At the rear of a crawler's lifting head, two steel arms swing on fixed 20 mm pins. Each arm needs a hub for its pin: two per machine, 120 a year. The arm is a 20 mm weldable plate with a 40 mm hole, centred between two bracket cheeks that are 50 apart. The pin turns in two bought composite bushes, 20 bore, 23 outside and 20 long. The head swings through 39 degrees, slowly, under muddy water. Peak load is 9.2 kN across the pin. Both arms' pins must share one axis.

Two bushes side by side carry 9.2 kN on 2 × 20 × 20 mm, which is 11.5 MPa, light for a composite bush. They need 40 mm of length; I make the boss 49, which leaves 0.5 to each cheek and guides the arm sideways.

It is turned from S355 bar, because it is welded into the arm. An outside of 39.7 slips into the 40 hole, and 14.5 mm stands out on each side of the plate for a fillet weld all round. The wall is a little over 8 mm.

Welding pulls the bore out of round, so it is only drilled to 20 at first. Afterwards it is bored to 22.5, in line with the boss on the other arm, and then reamed to 23; a reamer alone would follow the pulled hole. One bush is pressed in from each end, and a sharp 23 edge can shave or tilt it, so both mouths are opened to 24.5, to lead the bushes in.

The model, in OpenSCAD:

```openscad
// Arm boss.

$fn = 96;

CHEEK_GAP = 50;
BOSS_D = 40;
BOSS_L = CHEEK_GAP - 1;
BUSH_D = 23;

boss_r = BOSS_D / 2 - 0.15;
boss_chamfer = 1;
bore_r = BUSH_D / 2;
sink = BUSH_D + 1.5;
sink_depth = sink / 2 - bore_r;

// A turned outline with its chamfers as plain points.
module half_section() {
    polygon([
        [sink / 2, 0],
        [boss_r - boss_chamfer, 0],
        [boss_r, boss_chamfer],
        [boss_r, BOSS_L - boss_chamfer],
        [boss_r - boss_chamfer, BOSS_L],
        [sink / 2, BOSS_L],
        [bore_r, BOSS_L - sink_depth],
        [bore_r, sink_depth]
    ]);
}

rotate_extrude() half_section();
```
